This part carries the stator and bearings of a small outrunner motor and fixes them to a plastic seat. Datum: the seat's upper face and the motor axis; +x points to the craft's middle.

Below: the seat is 1.5 mm thick, with a 3.8 mm centre hole and three holes for M1.4 x 3 screws on a 6.6 mm circle, at 60, 180 and 300 degrees. The screws come from below.

Around it: the stator stack, 2 mm high, has a 3.45 mm bore with a flat 1.605 mm from the axis on the -x side. Its lower face belongs at 2.8 mm. The winding hangs down to 1.9 mm, from 2.5 mm radius outward. Its tails drop past the base at x = 3.55 mm.

Inside: two flanged bushes, 2.52 mm across and 1.5 mm long, with flanges seated at 6.1 and -0.3 mm.

Loads: 1.9 mN m about the axis; in a crash, 2.4 N sideways at 12.8 mm. Yearly need: 40,000.

One piece has to align the bushes, the stator and the seat, so I turn it from 7075-T6 bar and then mill the lobes and tap the holes. The strong alloy suits the thin tube and the short threads.

The plate is 1.4 mm thick, which gives 4.7 turns of M1.4 x 0.3.  Lobes of 1.6 mm radius leave 0.9 mm around each thread. The straight side toward +x lies 3.25 mm from the axis, 0.3 mm inside the winding's tails.

A 4.0 mm collar carries the stack at 2.8 mm and keeps the winding 0.5 mm above the plate. Over it the tube is 3.4 mm, with a flat 0.12 mm deep that clocks the stator. Its 2.5 mm bore grips both bushes and leaves a wall of 0.45 mm, or 0.33 mm at the flat. A crash bends it above the collar with about 2.4 x 10 / 2.5 = 10 MPa. Below, a 3.7 mm pilot centres the motor in its seat.

The part in CadQuery (millimetres):

```python
"""Motor base."""

import math
import cadquery as cq

MOTOR_PCD = 6.6  # whoop motor mount: three M1.4 on a 6.6 circle
MOTOR_HOLE_ANGLE = 60
BASE_T, BASE_LOBE = 1.4, 1.6
PILOT_D, PILOT_H = 3.7, 0.3
COLLAR_D, TUBE_D, TUBE_H, TUBE_BORE = 4.0, 3.4, 6.1, 2.5
TUBE_FLAT = 0.12  # a flat on the tube and in the sheets clocks the stator to the screw holes
MOTOR_THREAD = 1.4
BREAK = 0.15
STATOR_H = 2.8
BASE_HOLES = [(MOTOR_PCD / 2 * math.cos(a), MOTOR_PCD / 2 * math.sin(a)) for a in (math.radians(MOTOR_HOLE_ANGLE + 120 * k) for k in range(3))]

flat = cq.Workplane("XY", origin=(TUBE_FLAT - TUBE_D / 2, 0, STATOR_H)).box(
    TUBE_D, TUBE_D, TUBE_H, centered=(False, True, False)
).translate((-TUBE_D, 0, 0))

base = (
    cq.Workplane("XY")
    .polyline(BASE_HOLES)
    .close()
    .offset2D(BASE_LOBE)
    .extrude(BASE_T)
    .cut(cq.Workplane("XY").pushPoints(BASE_HOLES).circle(MOTOR_THREAD / 2).extrude(BASE_T))
    .union(cq.Workplane("XY").circle(PILOT_D / 2).extrude(-PILOT_H))
    .union(cq.Workplane("XY").circle(COLLAR_D / 2).extrude(STATOR_H))
    .union(cq.Workplane("XY").circle(TUBE_D / 2).extrude(TUBE_H))
    .edges("<Z or >Z")
    .chamfer(BREAK)
    .cut(flat)
    .faces(">Z")
    .workplane(origin=(0, 0, 0))
    .hole(TUBE_BORE)
)

result = base
```
